A transport robot's 19 kg battery slides forward into a bay between two 10 mm walls, whose inner faces are 170 mm apart, and needs something to stop against that also braces those walls. Measured forward from the drive axle and up from the ground, the battery's front face ends at 69 mm. Two rubber buffers, 16 mm across and 10 mm high with M5 studs, must meet it 66 mm each side of the centreline at height 190, squeezed by 1.5 mm. The bay's floor is at 48 and its deck at 296. Two 5 mm cables run forward along the floor, and the motors' bodies beyond start at 89 mm and rise to height 150 at full suspension travel. The walls are drilled for M4 screws from outside, 92.5 mm ahead of the axle at heights 175 and 265. We need 800 a year.

A buffer 10 mm high, squeezed by 1.5, puts the plate's rear face 8.5 mm beyond the battery, at 77.5. One piece of 2.5 mm DC01 sheet does both jobs: a flat web takes the buffers, and a flange folded forward at each side lies against a wall.

The flanges reach 24 mm forward, over the top of the motors, so they start at height 155, which leaves 5 mm above the motor bodies' highest position. They run up to 285 and take two screws each. Clinch nuts sit in them, because nobody can hold a loose nut in there once the walls are up.

The web starts 12 mm above the floor, and the two cables pass under it. A 90 × 64 mm window low in the middle saves about 0.11 kg. The sheet is lasered, bent and zinc-plated.

The model, in FreeCAD:

```python
"""Bulkhead. Stops the battery and braces the walls."""

import FreeCAD as App
import Part
from FreeCAD import Vector

PLATE = 10
STEEL = 2.5
BAY_Y, FLOOR_Z, DECK_Z, WALL_REAR = 85, 48, 296, -266
WALL_Y = BAY_Y + PLATE
BATTERY = (335, 166, 230)
BULKHEAD_X, BULKHEAD_FLANGE, BATTERY_BUFFER = WALL_REAR + BATTERY[0] + 8.5, (24, 155, 285), (66, 190)  # the battery is pressed 1.5 into two buffers (y, z)
CLINCH_HOLE = 5.4
CLEARANCE = {2.9: 3.4, 3: 3.4, 4: 4.5, 5: 5.5, 6: 6.6, 8: 9}
BACK = (-1, 0, 0)
LEFT = (0, 1, 0)
SIDES = (1, -1)  # left, right


def both(way, points):
    """Places on the left, then their mirror images."""
    return [(Vector(x, s * y, z), Vector(way[0], s * way[1], way[2])) for s in SIDES for x, y, z in points]


BATTERY_BUFFERS = both(BACK, [(BULKHEAD_X, *BATTERY_BUFFER)])
BULKHEAD_SCREWS = both(LEFT, [(BULKHEAD_X + 15, WALL_Y, z) for z in (175, 265)])


def bore(places, d, top, bottom):
    """Round holes from top to bottom, measured along each place's direction."""
    return [Part.makeCylinder(d / 2, abs(top - bottom), point + way * min(top, bottom), way) for point, way in places]


def window(y0, y1, z0, z1, r):
    """A rounded rectangle, as thick as the sheet."""
    box = Part.makeBox(STEEL, y1 - y0, z1 - z0, Vector(BULKHEAD_X, y0, z0))
    return box.makeFillet(r, [e for e in box.Edges if e.BoundBox.XLength > STEEL / 2])


def block(x0, x1, y, z0, z1, r):
    """A block from -y to y, its upright edges at x0 rounded."""
    box = Part.makeBox(x1 - x0, 2 * y, z1 - z0, Vector(x0, -y, z0))
    edges = [e for e in box.Edges
             if abs(e.CenterOfMass.x - x0) < 0.01 and abs(e.CenterOfMass.z - (z0 + z1) / 2) < 0.01]
    return box.makeFillet(r, edges)


reach, z0, z1 = BULKHEAD_FLANGE
gap = 3 * STEEL
web = window(gap - BAY_Y, BAY_Y - gap, FLOOR_Z + 12, DECK_Z - 4, 4)
web = web.cut(window(-45, 45, 78, 142, 10))

# the flanges, bent to an inside radius of STEEL
flanges = block(BULKHEAD_X, BULKHEAD_X + reach, BAY_Y, z0, z1, 2 * STEEL)
flanges = flanges.cut(block(BULKHEAD_X + STEEL, BULKHEAD_X + reach, BAY_Y - STEEL, z0, z1, STEEL))

bulkhead = web.fuse(flanges).removeSplitter()
holes = bore(BULKHEAD_SCREWS, CLINCH_HOLE, 0.5 - PLATE, -PLATE - STEEL - 0.5)
holes += bore(BATTERY_BUFFERS, CLEARANCE[5], 0, -STEEL)
for hole in holes:
    bulkhead = bulkhead.cut(hole)

result = bulkhead
Part.show(result)
```
